This is the front one of two side plates that form the fixed half of a hand crimping tool. Datum: main pin axis, with z from the tool's middle plane. Nose axes are turned 22° anticlockwise. Sizes in mm.

- Main pin Ø7 at (0, 0); adjuster pin Ø6 at (46.4, 6.5); its M2 lock screw at (54.3, 7.6).
- Die, in nose axes: shoulder at y = 5.5, x −39 to −14; tongue 3.5 thick about z = 0; Ø3 pins at (−33.5, 10) and (−19.5, 10); countersunk M4 at (−26.5, 11).
- Rivet ends Ø3 at (13.5, 10.5), (129.7, 19.3); Ø2.4 at (−5.5, 16.5), (105.2, 19); pawl pin Ø2.6 at (84.5, 11.5).
- The moving jaw's tail reaches z = 3.0.
- A push-on grip runs 81 along a 5° line from (60, 13.2): 15 wide there, 2° taper a side, snap window 4.5 to 14.5 along its lower edge.
- Load: 4.7 kN on the die, 28 from the main pin; this plate takes half, 2.35 kN.
- 6,000 a year.

The die needs this plate 1.75 mm from the middle plane, but the jaw's tail pushes it out to 3.1 mm, which leaves 0.1 mm of clearance. One stamped 2.5 mm sheet does both, with a 1.35 mm joggle at 18° just behind the die. Its bends have a 5 mm inside radius, twice the thickness.

The nose is weakest at the rear end of the die seat, where it is 14.3 mm deep. Bending there is 2,350 x 11.2 / (2.5 x 14.3² / 6) = 309 MPa before the corner raises it. The corner therefore has a 2.8 mm radius, and the steel is 42CrMo4, hardened. The two pivot bores are ground after hardening.

Rivet holes are countersunk outside, so the set ends don't stand in the grip's way. The tang tapers to wedge in the grip, and a 0.8 mm barb on its lower edge snaps into the window.

CAD program (FreeCAD, mm):

```python
"""Front frame plate."""

import FreeCAD as App
import Part
from FreeCAD import Vector
from math import asin, atan2, cos, degrees, dist, radians, sin, tan

T = 2.5
NOSE_Z = 1.75
FRAME_Z = 3.1
FACE, NOSE_FACE = FRAME_Z + T, NOSE_Z + T
JOGGLE_X, JOGGLE_ANGLE, BEND_R = -13, 18, 5
NOSE_ANGLE, BOSS_X, BOSS_R = 22, 0.5, 8  # the boss round the main pin sits back, clear of the joggle
MAIN_D = 7
PIVOT_D = 6
ADJUSTER = (46.4, 6.5)
THROW = 0.2
THROW_ANGLE = 138
LOCK_D = 2
LOCK_R = 8
LOCK_ANGLE = 8
SPACER = dict(end=3, head=4.5, below=0)
ANCHOR = dict(end=2.4, head=3.4, below=0.4)
STOP, SPRING_PIN = (13.5, 10.5), (-5.5, 16.5)
PAWL_CENTRES, PAWL_MIDDLE = 38.53, 7.2  # its pin's distance and direction from the link's eye
PAWL_REACH = 22
PAWL_PULL = 20
PAWL_PIN_END = 2.6
DIE_FRONT, DIE_REAR, DIE_MID = -39.2, -14, -26.5
FRAME_EDGE = 5.5
CORNER_R, BOSS_FILLET = 2.8, 4
DIE_PIN_D, DIE_PIN_PITCH, DIE_PIN_IN, DIE_SCREW_IN = 3, 7, 4.5, 5.5
LEAD_IN = 0.6
SCREW_HOLE, SCREW_HEAD = 4.5, 8  # DIN 7991 M4
BARB_H, BARB_R, BARB_IN, BARB_RAMP = 0.8, 0.2, 0.7, 3  # on the tang's lower edge, in the grip's window
FIXED_SEAT = App.Placement(Vector(60, 13.2, 0), App.Rotation(Vector(0, 0, 1), 5))
FIXED_HALF, FIXED_TAPER, FIXED_TANG = 7.5, 2, 76
FIXED_RIVETS, FIXED_WINDOW = [70], (4.5, 14.5)


def polar(r, angle, centre=(0, 0)):
    return centre[0] + r * cos(radians(angle)), centre[1] + r * sin(radians(angle))


def heading(a, b):
    return degrees(atan2(b[1] - a[1], b[0] - a[0]))


def xy(place, x, y):
    p = place.multVec(Vector(x, y, 0))
    return p.x, p.y


NOSE = App.Placement(Vector(0, 0, 0), App.Rotation(Vector(0, 0, 1), NOSE_ANGLE))
LINK_EYE, LOCK = polar(THROW, THROW_ANGLE, ADJUSTER), polar(LOCK_R, LOCK_ANGLE, ADJUSTER)
PAWL_AT = polar(PAWL_CENTRES, PAWL_MIDDLE, LINK_EYE)
PAWL_ANCHOR = polar(PAWL_REACH, PAWL_PULL, PAWL_AT)
FRAME_RIVETS = [STOP, *(xy(FIXED_SEAT, x, 0) for x in FIXED_RIVETS)]
FRAME_ANCHORS = [SPRING_PIN, PAWL_ANCHOR]
CRIMPER_PINS = [(DIE_MID + k * DIE_PIN_PITCH, FRAME_EDGE + DIE_PIN_IN) for k in (-1, 1)]
CRIMPER_SCREW = (DIE_MID, FRAME_EDGE + DIE_SCREW_IN)


def outline(circles):
    """A closed wire that runs anticlockwise on tangents round circles (x, y, r); r < 0 is an inside corner."""
    following = circles[1:] + circles[:1]
    runs = []
    for (*a, ra), (*b, rb) in zip(circles, following):
        out = heading(a, b) + degrees(asin((ra - rb) / dist(a, b))) - 90
        runs.append((polar(ra, out, a), polar(rb, out, b), out))
    edges = []
    for (*centre, r), (a, b, out), (c, _, next_out) in zip(following, runs, runs[1:] + runs[:1]):
        turn = (next_out - out) % 360 - (360 if r < 0 else 0)
        middle = polar(r, out + turn / 2, centre)
        edges.append(Part.LineSegment(Vector(*a, 0), Vector(*b, 0)).toShape())
        edges.append(Part.Arc(Vector(*b, 0), Vector(*middle, 0), Vector(*c, 0)).toShape())
    return Part.Wire(edges)


def tang_edge(x):
    return FIXED_HALF - x * tan(radians(FIXED_TAPER))


def tang_end():
    return (*xy(FIXED_SEAT, FIXED_TANG, 0), tang_edge(FIXED_TANG) * cos(radians(FIXED_TAPER)))


def tang_root(x, side, r):
    return (*xy(FIXED_SEAT, x, side * (tang_edge(x) + r / cos(radians(FIXED_TAPER)))), -r)


def barb():
    """From front to rear: the grip slides over its ramp and snaps in behind it."""
    x = FIXED_WINDOW[0] + BARB_IN
    return [
        tang_root(x - 2 * BARB_R, -1, BARB_R),
        (*xy(FIXED_SEAT, x, BARB_R - BARB_H - tang_edge(x)), BARB_R),
        tang_root(x + BARB_RAMP, -1, 1),
    ]


def frame_outline():
    return outline([
        (*xy(NOSE, DIE_FRONT + 1, FRAME_EDGE + 1), 1), (*xy(NOSE, DIE_REAR - CORNER_R, FRAME_EDGE - CORNER_R), -CORNER_R), (*xy(NOSE, DIE_REAR + 1, 1.5), 1),
        (*xy(NOSE, -9.4, -0.9), -1.8), (*xy(NOSE, BOSS_X, 0), BOSS_R), (12.2, 1 - BOSS_FILLET, -BOSS_FILLET), (37.5, -0.5, -2), (*ADJUSTER, 8),
        tang_root(-3, -1, 4.5), *barb(), tang_end(), tang_root(4, 1, 10),
        (51, 13, 10), (-7.5, 21.5, 1.5), (-10.2, 21.7, -1), (-32, -2.8, 7.5)])


def joggle(rear_z):
    """A wide sheet along the nose, set over from the nose's level to rear_z."""
    run = (rear_z - NOSE_Z) / tan(radians(JOGGLE_ANGLE))
    shift = T / 2 * tan(radians(JOGGLE_ANGLE / 2))
    lower = [(JOGGLE_X + shift, NOSE_Z), (JOGGLE_X + run + shift, rear_z)]
    upper = [(JOGGLE_X - shift, NOSE_Z + T), (JOGGLE_X + run - shift, rear_z + T)]

    def bend(solid, corner):
        middle = Vector(corner[0], 0, corner[1])
        return min(solid.Edges, key=lambda edge: edge.CenterOfMass.distanceToPoint(middle))

    section = [(-60, NOSE_Z), *lower, (160, rear_z), (160, rear_z + T), *reversed(upper), (-60, NOSE_Z + T)]
    profile = Part.makePolygon([Vector(x, -60, z) for x, z in section + section[:1]])
    solid = Part.Face(profile).extrude(Vector(0, 120, 0))
    solid = solid.makeFillet(BEND_R + T, [bend(solid, lower[0]), bend(solid, upper[1])])
    return solid.makeFillet(BEND_R, [bend(solid, lower[1]), bend(solid, upper[0])])


def rivet_hole(at, size):
    return at, size["end"], size["head"] + 2 * size["below"]


def frame_holes():
    """Each hole's place, diameter and countersink diameter."""
    return [
        ((0, 0), MAIN_D, 0),
        (ADJUSTER, PIVOT_D, 0),
        (LOCK, LOCK_D, 0),
        *(rivet_hole(p, SPACER) for p in FRAME_RIVETS),
        *(rivet_hole(p, ANCHOR) for p in FRAME_ANCHORS),
        (PAWL_AT, PAWL_PIN_END, 0),
        (xy(NOSE, *CRIMPER_SCREW), SCREW_HOLE, SCREW_HEAD),
        *((xy(NOSE, *p), DIE_PIN_D, DIE_PIN_D + 2 * LEAD_IN) for p in CRIMPER_PINS),
    ]


def outer_face(at):
    return NOSE_FACE if at[0] < JOGGLE_X else FACE


sheet = joggle(FRAME_Z).rotated(Vector(0, 0, 0), Vector(0, 0, 1), NOSE_ANGLE)
part = Part.Face(frame_outline()).extrude(Vector(0, 0, FACE)).common(sheet)

for at, d, sink in frame_holes():
    top = outer_face(at)
    part = part.cut(Part.makeCylinder(d / 2, top, Vector(*at, 0)))
    if sink:
        part = part.cut(Part.makeCone(0, sink / 2, sink / 2, Vector(*at, top - sink / 2)))

result = part.removeSplitter()
Part.show(result)
```
